- Bracket that pulls the moving end of a cable chain along with a router's carriage.
- Datum: the front one of two M6 screws in the carriage's top plate. The other is 20 mm behind it. The arm lies flat under both heads.
- A stepper motor stands on the same plate, ahead of y = -7.8 and left of x = -0.8.
- The chain's end, 23 mm wide, hangs under the arm. Its pivot is at x = 49, y = 69. Two M3 screws enter from below at x = 63 and 73, and its tail ends at x = 79.
- Two cables leave the chain and need a clip with an M5 screw at x = 33, y = 34.5.
- Load: chain and cables, about 1 N.
- Quantity: 500 a year.

With so light a load, the shape only has to join the given points in one plane. The arm is laser cut from 4 mm S235 and zinc plated, with no bends. The thickness gives the two M3 screws a thread in the plate itself, so no loose nuts are needed on top of the arm.

The root is 18 mm wide around the M6 holes. Its front edge runs 7 mm ahead of the first hole, which leaves 0.8 mm to the motor. From there the arm slants outward and to the rear, and ends in a pad 22 mm wide over the chain's tail. The pad runs 13 mm to each side of the chain's middle, so it covers the full 23 mm width.

A 5.5 mm hole in the slanting part takes the cable clip. The clip takes the cables' pull before it reaches their far ends. All corners have 3 mm radii.

The part in FreeCAD (millimetres):

```python
"""Carrier arm. Under two screws of the top plate.

The origin is on the stepper motor's axis, in the plate's upper face; the front M6 screw, the brief's datum, is at x = 29, y = 36.
"""

import FreeCAD as App
import Part
from FreeCAD import Vector

SIDES = (-1, 1)
CLEAR = {3: 3.4, 4: 4.5, 5: 5.5, 6: 6.6}  # clearance holes
GANTRY_Y = 284
UPRIGHT_PITCH = 28
BEAM_T, BEAM_W, BEAM_CORE = 20, 40, 10  # the 20 x 40 post under the top plate that both M6 screws go into, each 10 from its middle
X_DY = 1.5 * UPRIGHT_PITCH
X_Y = GANTRY_Y + X_DY
CARRIAGE_X = 5
CARRIAGE_W = 78
POST_DX = (CARRIAGE_W - BEAM_T) / 2
Z_AHEAD = 46
Z_Y = X_Y - Z_AHEAD
PLATE_POST_HOLES = [(s * POST_DX, Z_AHEAD + c * BEAM_CORE) for s in SIDES for c in SIDES]
LINK_W = 23
CARRIER_X = 83
CARRIER_Y = 385
END_HOLES = (14, 24)
BRACKET_T = 4
BRACKET_R = 3
ARM_CLIP_AT = (62, 70.5)
ARM_SCREWS = [at for at in PLATE_POST_HOLES if at[0] > 0]
ARM_TAPS = [(CARRIER_X - CARRIAGE_X + x, CARRIER_Y - Z_Y) for x in END_HOLES]


def hole(at, radius):
    return Part.makeCylinder(radius, BRACKET_T + 2, Vector(at[0], at[1], -1))


def bracket(corners, screws, screw_d, taps):
    outline = Part.makePolygon([Vector(x, y, 0) for x, y in corners + corners[:1]])
    plate = Part.Face(outline).extrude(Vector(0, 0, BRACKET_T))
    plate = plate.makeFillet(BRACKET_R, [e for e in plate.Edges if e.BoundBox.ZLength > BRACKET_T / 2])
    for at in screws:
        plate = plate.cut(hole(at, CLEAR[screw_d] / 2))
    for at in taps:
        plate = plate.cut(hole(at, 1.5))  # M3
    return plate


left, right, front = POST_DX - 8, POST_DX + BEAM_T / 2, Z_AHEAD - BEAM_CORE - 7
near, far = ARM_TAPS[0][0] - 6, ARM_TAPS[1][0] + 6
y0, y1 = (ARM_TAPS[0][1] + s * (LINK_W / 2 + 1.5) for s in SIDES)
arm = bracket([(left, front), (right, front), (right, Z_AHEAD), (far, y0 - 8), (far, y1), (near, y1), (near, y0), (left, Z_AHEAD + BEAM_W / 2)], ARM_SCREWS, 6, ARM_TAPS)
arm = arm.cut(hole(ARM_CLIP_AT, CLEAR[5] / 2))

result = arm
Part.show(result)
```
